This part closes the right gearbox of a model tank and holds it to the hull. We need 20,000 a year, for dry use.

Datum: x outward from the inner plate's gear side, y back from the output shaft, z up from the hull floor.

- Gear space: x = 0 to 20
- Bushes, pressed in (y, z): Ø10 at (0, 12); Ø5 at (17.8, 19.2), (36.4, 19.2) and (50.7, 32.5)
- Posts with Ø3.7 spigots: (27, 39.5) and (68, 33.5)
- The inner plate stands on this part, held by M2 countersunk screws from below at x = 6.5, y = 8.7 and 57
- Cover the wheel at (50.7, 32.5), tip radius 14.2
- Motor inside x = -1.2: Ø27.7 at (58, 17.4). A 3 mm driver must reach its screws at (52.5, 11.6) and (63.6, 23.1).
- M3 hull screws come from below and may enter 7 mm at most, to z = 7; near the outer wall, gears turn just above that

A knock lifts the Ø10 bush with 346 N and presses the inner plate down with 196 N.

The plate must be wall, floor and hull mount at once, so I stamp it from 1.5 mm DC01 and bend it once, with a 1 mm inside radius. The floor passes under the inner plate and ends as a foot at x = -15.7, beneath the motor.

The knock tips the box about that edge. M3 holes in the foot alone, at x = -9, would see about 1,400 N. Two more at x = 17, hard by the wall, cut the pull to about 290 N, or 420 N if the thin foot bends and the box tips about the inner plate. The foot holes, at y = 16 and 38, stay ahead of the motor can.

The wall rises in a 15 mm radius hump over the wheel and a 4.5 mm ear round the front post. Post holes are 3.9 mm, loose on the spigots, because the floor screws do the locating. Two 5 mm holes pass the driver. Bush seats and screw holes are made after bending, in a jig, so that bend error doesn't move them. Zinc plating suits dry use.

The part in CadQuery (millimetres):

```python
"""Right outer plate."""

import math
import cadquery as cq

EDGE = 0.15  # broken edge
MODULE = 0.6
PINION = 10
FIRST_WHEEL, FIRST_PINION = 46, 15
SECOND_WHEEL = 50
SECOND_PINION = 13
THIRD_WHEEL, THIRD_PINION = 49, 37
OUTPUT_WHEEL = 27
MESHES = [
    ("output", "third", OUTPUT_WHEEL, THIRD_PINION),
    ("third", "second", THIRD_WHEEL, SECOND_PINION),
    ("second", "first", SECOND_WHEEL, FIRST_PINION),
    ("first", "motor", FIRST_WHEEL, PINION),
]
MIDDLE_AXLES = ("first", "second", "third")
OUTPUT_AT = (0, 12)
SLOPES = (22, 0, 43, -64)
POSTS = [(27, 39.5), (68, 33.5)]
MOTOR_CLOCK = 220  # where the motor's first terminal lies
SPAN = 20  # between the plates of one unit
SHEET = 1.2  # inner plate
OUTER_SHEET, OUTER_BEND_R = 1.5, 1  # outer plate, which carries the unit on the hull
FRONT, REAR = 4, 73  # ends of the floor
NOSE, NOSE_LOW, NOSE_HIGH = -9, 4.5, 24
NOSE_R, CHIN_R, CORNER_R, NOTCH_R = 3.5, 5, 1, 0.8
SHOULDER = 38  # top edge beside the hump
EAR_R, HUMP_R = 4.5, 15
FOOT_WIDTH = 14.5
FOOT_EDGE = -SHEET - FOOT_WIDTH
HULL_THREAD = 3
FOOT_HOLES = [(-9, y) for y in (16, 38)]
ANCHOR_HOLES = [(17, y) for y in (9, 17)]  # hard by the outer wall, which a knock on the sprocket lifts
FLOOR_HOLES = [(6.5, y) for y in (8.7, 57)]
DRIVER_HOLE = 5  # in line with the motor's screws
PILOT_HOLE = 3.9
SUNK_D = 2
SUNK_HEAD_H = 1.2
SUNK_MOUTH, SUNK_HOLE = SUNK_D + 2 * SUNK_HEAD_H, 2.4
LONG_BUSH_D = 5  # axles, inner plate
OUTER_BUSH_D = 10
MOUNT_PITCH = 16
MOUNT_ANGLE = 6


def polar(radius, angle, about=(0, 0)):
    return about[0] + radius * math.cos(math.radians(angle)), about[1] + radius * math.sin(math.radians(angle))


def layout():
    """Each axle's place."""
    at = {"output": OUTPUT_AT}
    for (here, then, wheel, pinion), slope in zip(MESHES, SLOPES):
        at[then] = polar(MODULE * (wheel + pinion) / 2, slope, at[here])
    return at


AXLES = layout()
MOUNTS = [polar(way * MOUNT_PITCH / 2, MOTOR_CLOCK + MOUNT_ANGLE, AXLES["motor"]) for way in (1, -1)]


def tangent(point, centre, radius):
    """Where a line from point touches the upper side of a circle that lies behind it."""
    slope = math.atan2(centre[1] - point[1], centre[0] - point[0]) + math.asin(radius / math.dist(point, centre))
    return polar(radius, math.degrees(slope) + 90, centre)


def side_wall(foot):
    """A side plate above its bend: nose, an ear for the front post, and a hump that guards the first wheel."""
    ear, hump = POSTS[0], AXLES["first"]
    ear_reach = math.sqrt(EAR_R**2 - (SHOULDER - ear[1]) ** 2)
    hump_reach = math.sqrt(HUMP_R**2 - (SHOULDER - hump[1]) ** 2)

    def corner(y, z):
        return cq.selectors.NearestToPointSelector((SPAN + OUTER_SHEET / 2, y, z))

    wall = (
        cq.Workplane("YZ", origin=(SPAN, 0, 0))
        .moveTo(FRONT, foot)
        .lineTo(REAR, foot)
        .lineTo(REAR, SHOULDER)
        .lineTo(hump[0] + hump_reach, SHOULDER)
        .threePointArc((hump[0], hump[1] + HUMP_R), (hump[0] - hump_reach, SHOULDER))
        .lineTo(ear[0] + ear_reach, SHOULDER)
        .threePointArc(polar(EAR_R, 45, ear), tangent((NOSE, NOSE_HIGH), ear, EAR_R))
        .lineTo(NOSE, NOSE_HIGH)
        .lineTo(NOSE, NOSE_LOW)
        .lineTo(FRONT, NOSE_LOW)
        .close()
        .extrude(OUTER_SHEET)
    )
    wall = wall.edges("|X").edges(corner(REAR, SHOULDER)).fillet(NOSE_R)
    wall = (
        wall.edges("|X")
        .filter(lambda e: abs(e.Center().z - SHOULDER) < 0.01 and e.Center().y < POSTS[1][0])
        .fillet(CORNER_R)
    )
    wall = wall.edges("|X").edges(corner(NOSE, NOSE_HIGH)).fillet(NOSE_R)
    wall = wall.edges("|X").edges(corner(NOSE, NOSE_LOW)).fillet(CHIN_R)
    return wall.edges("|X").edges(corner(FRONT, NOSE_LOW)).fillet(NOTCH_R)


def wall_holes(places, d):
    return cq.Workplane("YZ", origin=(SPAN, 0, 0)).pushPoints(places).circle(d / 2).extrude(OUTER_SHEET)


# floor and bend
centre = (SPAN - OUTER_BEND_R, OUTER_SHEET + OUTER_BEND_R)
floor = (
    cq.Workplane("XZ", origin=(0, FRONT, 0))
    .moveTo(FOOT_EDGE, 0)
    .lineTo(centre[0], 0)
    .threePointArc(polar(OUTER_BEND_R + OUTER_SHEET, -45, centre), (SPAN + OUTER_SHEET, centre[1]))
    .lineTo(SPAN, centre[1])
    .threePointArc(polar(OUTER_BEND_R, -45, centre), (centre[0], OUTER_SHEET))
    .lineTo(FOOT_EDGE, OUTER_SHEET)
    .close()
    .extrude(FRONT - REAR)
    .edges("|Z")
    .edges("<X")
    .fillet(CORNER_R)
)

wall = (
    side_wall(centre[1])
    .cut(wall_holes([AXLES[axle] for axle in MIDDLE_AXLES], LONG_BUSH_D))
    .cut(wall_holes([OUTPUT_AT], OUTER_BUSH_D))
    .cut(wall_holes(POSTS, PILOT_HOLE))
    .cut(wall_holes(MOUNTS, DRIVER_HOLE))
)

# screw holes, sunk from the underside, where the local y axis points to -y
underside = cq.Workplane(cq.Plane(origin=(0, 0, 0), xDir=(1, 0, 0), normal=(0, 0, -1)))
plate = (
    floor.union(wall)
    .copyWorkplane(underside)
    .pushPoints([(x, -y) for x, y in FOOT_HOLES + ANCHOR_HOLES])
    .cskHole(HULL_THREAD, HULL_THREAD + 2 * EDGE, 90)
    .copyWorkplane(underside)
    .pushPoints([(x, -y) for x, y in FLOOR_HOLES])
    .cskHole(SUNK_HOLE, SUNK_MOUTH, 90)
)

result = plate
```
